We need the front end piece of a small stepper motor, 100,000 a year. It carries the front bearing, closes the winding and is the mounting flange. Datum: the stator's front face on the shaft axis, z forward.

- Stator: 42 mm square, bore 26 H6. The rotor runs in it with 0.07 mm of air, so the bearing must be true to that bore. The rotor's core ends at z = −2.
- Winding: from 14.4 mm off the axis out to an octagon 19.0 mm to its flats, up to z = 4.5.
- Bearing: 16 × 5 mm, z = 0.5 to 5.5, pushed forward with up to 40 N and loaded with 45 N across. Its inner ring turns.
- Flange at z = 8, with a 22 h8 pilot 1.5 mm high; the 5 mm shaft passes through.
- M3 screws on a 31 mm square: four from behind nominally reach z = 3.4 at most, and the customer's four enter up to 4 mm from the flange.

Everything hangs on the 0.07 mm of air, so one short hub does the centring. It is 25.99 ±0.01 mm across and enters the stator bore by 1 mm, which leaves 1 mm to the core. Hub and bearing seat (16.012 ±0.007) are turned in one chucking. The hub's shoulder lies 0.25 mm back, so only the rim meets the stack.

At this volume the body is die-cast in A380, with 1.5° of draft outside and 3.5° inside. The eight-sided pocket is 5.6 mm deep, 1.1 more than the winding needs, and leaves a wall of about 1.7 mm at the rim.

The seat ends at z = 5.5. Beyond it a 13 mm recess keeps the shoulder off the turning inner ring. The flange and pilot are turned, with a 0.3 mm relief round the pilot. The shaft leaves through an 8 mm hole with two notches.

The four M3 holes are tapped right through, so tie screws and mounting screws share them: nominally up to 3.4 mm behind and at least 4.6 mm in front.

The part in FreeCAD (millimetres):

```python
"""Front bell."""

import math
import FreeCAD as App
import Part
from FreeCAD import Vector

FRAME = 42  # NEMA 17 flange
HOLE_PITCH = 31  # NEMA 17 hole pattern
BELL_L = 8
SHEET = 0.5
STATOR_SHEETS = 46
STACK_L = STATOR_SHEETS * SHEET
TIE_D = 3
BORE = 26
POLES = 8
CORE_SHEETS = 18
CORE_L = CORE_SHEETS * SHEET
MAGNET_T = 1
ROTOR_L = 2 * CORE_L + MAGNET_T
SPACER_L = 1.5
SHIM_T = 1
BEARING_D = 16
BEARING_W = 5
FRONT_BEARING_AT = ROTOR_L / 2 + SHIM_T + SPACER_L
BELL_CORNER_R, BELL_EDGE = 5.5, 0.8
DRAFT_OUT, DRAFT_IN, CAST_FILLET, CORE_END = 1.5, 3.5, 0.8, 0.6
STOCK = 0.3  # on turned faces
POCKET_R, POCKET_CORNER = 19.35, 1.5  # room for the winding
HUB_D, HUB_L, HUB_RELIEF = BORE - 0.01, 1, 0.25  # centres the bell in the stator's bore; ends 1 from the rotor's core
LEAD_IN = 0.3
SEAT_D = BEARING_D + 0.012  # the middle of G6: the outer rings slide
FRONT_SEAT = FRONT_BEARING_AT + BEARING_W - STACK_L / 2
FRONT_POCKET = 5.6
PILOT_D = 22
PILOT_H = 1.5
RELIEF_D, RECESS_D, RELIEF_DEEP = 33, 17, 0.3
DISH_D, DISH_DEEP = 13.6, 0.2  # a second step, round the notches
FRONT_HOLE = 8
NOTCH_W, NOTCH_SPAN = 3.6, 11.2
RING_ROOM_D, RING_ROOM_TOP = 13, 7.4  # clears the front bearing's inner ring
THREAD_MOUTH = 3.4

UP = Vector(0, 0, 1)
DOWN = Vector(0, 0, -1)


def slope(angle):
    return math.tan(math.radians(angle))


TIE_SPOTS = [(x * HOLE_PITCH / 2, y * HOLE_PITCH / 2) for x, y in ((-1, 1), (1, 1), (-1, -1), (1, -1))]


def edges_at(shape, z):
    return [e for e in shape.Edges if abs(e.CenterOfMass.z - z) < 1e-4]


def drafted_polygon(sides, flat_r, corner_r, z_from, z_to, draft):
    """A regular prism with round corners that narrows from z_from up to z_to."""
    step = 360 / sides
    inset = (z_to - z_from) * slope(draft)
    half = (flat_r - corner_r) * slope(step / 2)
    walls, low, high = [], [], []
    for i in range(sides):
        turn = App.Rotation(UP, i * step)
        a = turn.multVec(Vector(flat_r, -half, z_from))
        b = turn.multVec(Vector(flat_r, half, z_from))
        c = turn.multVec(Vector(flat_r - inset, half, z_to))
        d = turn.multVec(Vector(flat_r - inset, -half, z_to))
        centre = turn.multVec(Vector(flat_r - corner_r, half, 0))
        walls.append(Part.Face(Part.makePolygon([a, b, c, d, a])))
        walls.append(Part.makeLine(b, c).revolve(centre, UP, step))
        low += [Part.makeLine(a, b),
                Part.makeCircle(corner_r, centre + Vector(0, 0, z_from), UP, i * step, (i + 1) * step)]
        high += [Part.makeLine(d, c),
                 Part.makeCircle(corner_r - inset, centre + Vector(0, 0, z_to), UP, i * step, (i + 1) * step)]
    shell = Part.makeShell(walls + [Part.Face(Part.Wire(low)), Part.Face(Part.Wire(high))])
    shell.sewShape()
    return Part.makeSolid(shell)


def bell_block(height):
    """The drafted outside of a bell, from the stock on its rim up to height."""
    grow = STOCK * slope(DRAFT_OUT)
    block = drafted_polygon(4, FRAME / 2 + grow, BELL_CORNER_R + grow, -STOCK, height, DRAFT_OUT)
    return block.makeFillet(BELL_EDGE, edges_at(block, height))


def drafted_disc(d, z_from, z_to, end_r=0):
    """A round core or boss that narrows from z_from to z_to."""
    length = abs(z_to - z_from)
    shape = Part.makeCone(d / 2, d / 2 - length * slope(DRAFT_IN), length,
                          Vector(0, 0, z_from), UP if z_to > z_from else DOWN)
    if end_r:
        shape = shape.makeFillet(end_r, edges_at(shape, z_to))
    return shape


def bell_hub(pocket):
    tip, end = HUB_D / 2 + STOCK, -HUB_L - STOCK
    return Part.makeCone(tip, tip + (pocket - end) * slope(DRAFT_IN), pocket - end, Vector(0, 0, end))


def bell_body(height, pocket, seat):
    """The block with the pocket for the winding, and in it the hub with its cored bearing seat."""
    hub = bell_hub(pocket)
    room = drafted_polygon(POLES, POCKET_R, POCKET_CORNER, -STOCK, pocket, DRAFT_IN).cut(hub)
    room = room.makeFillet(CAST_FILLET, edges_at(room, pocket))
    body = bell_block(height).fuse(hub).removeSplitter().cut(room)
    body = body.cut(drafted_disc(BEARING_D - STOCK, -HUB_L - STOCK, seat - STOCK, CORE_END))
    return body.removeSplitter()


def turned(points):
    """The ring that a profile of (radius, z) points sweeps round the axis."""
    outline = [Vector(r, 0, z) for r, z in points]
    return Part.Face(Part.makePolygon(outline + outline[:1])).revolve(Vector(0, 0, 0), UP, 360)


def inner_cut(seat):
    """What the lathe takes from the stack side: rim, hub and bearing seat, in one chucking."""
    hub, bore, end = HUB_D / 2, SEAT_D / 2, -HUB_L
    return turned([(0, end - 1), (FRAME, end - 1), (FRAME, 0), (hub + 2, 0), (hub + 2, HUB_RELIEF), (hub, HUB_RELIEF), (hub, end + LEAD_IN), (hub - LEAD_IN, end),
                   (bore + LEAD_IN, end), (bore, end + LEAD_IN), (bore, seat), (0, seat)])


def opening(z, inset=0):
    """The outline of the front hole with its two notches."""
    r, w = FRONT_HOLE / 2 - inset, NOTCH_W / 2 - inset
    c = (NOTCH_SPAN - NOTCH_W) / 2
    x = math.sqrt(r ** 2 - w ** 2)

    def line(x1, y1, x2, y2):
        return Part.LineSegment(Vector(x1, y1, z), Vector(x2, y2, z)).toShape()

    def arc(x1, y1, x2, y2, x3, y3):
        return Part.Arc(Vector(x1, y1, z), Vector(x2, y2, z), Vector(x3, y3, z)).toShape()

    return Part.Wire([
        line(x, w, c, w),
        arc(c, w, c + w, 0, c, -w),
        line(c, -w, x, -w),
        arc(x, -w, 0, -r, -x, -w),
        line(-x, -w, -c, -w),
        arc(-c, -w, -c - w, 0, -c, w),
        line(-c, w, -x, w),
        arc(-x, w, 0, r, x, w),
    ])


def front_casting():
    top, floor = BELL_L + PILOT_H, BELL_L - RELIEF_DEEP
    casting = bell_body(BELL_L + STOCK, FRONT_POCKET, FRONT_SEAT)
    casting = casting.cut(drafted_disc(RELIEF_D + 2 * STOCK * slope(DRAFT_IN), BELL_L + STOCK, floor))
    casting = casting.fuse(drafted_disc(PILOT_D + 3 * STOCK, floor, top + STOCK)).removeSplitter()
    pilot_foot = [e for e in edges_at(casting, floor) if e.BoundBox.XMax < RELIEF_D / 2 - 1]
    casting = casting.makeFillet(CORE_END, pilot_foot)
    casting = casting.cut(drafted_disc(RECESS_D, top + STOCK, top - RELIEF_DEEP))
    casting = casting.cut(drafted_disc(DISH_D, top, top - RELIEF_DEEP - DISH_DEEP))
    casting = casting.cut(drafted_disc(RING_ROOM_D, FRONT_SEAT - STOCK, RING_ROOM_TOP, CORE_END))
    inset = (top - RELIEF_DEEP - RING_ROOM_TOP) * slope(DRAFT_IN)
    return casting.cut(Part.makeLoft([opening(RING_ROOM_TOP, inset), opening(top - RELIEF_DEEP)], True, True))


top, pilot, floor = BELL_L + PILOT_H, PILOT_D / 2, BELL_L - RELIEF_DEEP
bell = front_casting().cut(inner_cut(FRONT_SEAT))
# flange and pilot, turned
bell = bell.cut(turned([(0, top), (pilot - LEAD_IN, top), (pilot, top - LEAD_IN), (pilot, floor), (pilot + 2, floor), (pilot + 2, BELL_L), (FRAME, BELL_L), (FRAME, top + 1), (0, top + 1)]))
for x, y in TIE_SPOTS:  # tapped through: mounting screws in front, tie screws behind
    bell = bell.cut(Part.makeCylinder(TIE_D / 2, BELL_L + 2, Vector(x, y, -1)))
    bell = bell.cut(Part.makeCone(THREAD_MOUTH / 2, 0, THREAD_MOUTH / 2, Vector(x, y, BELL_L), DOWN))

result = bell.removeSplitter()
Part.show(result)
```
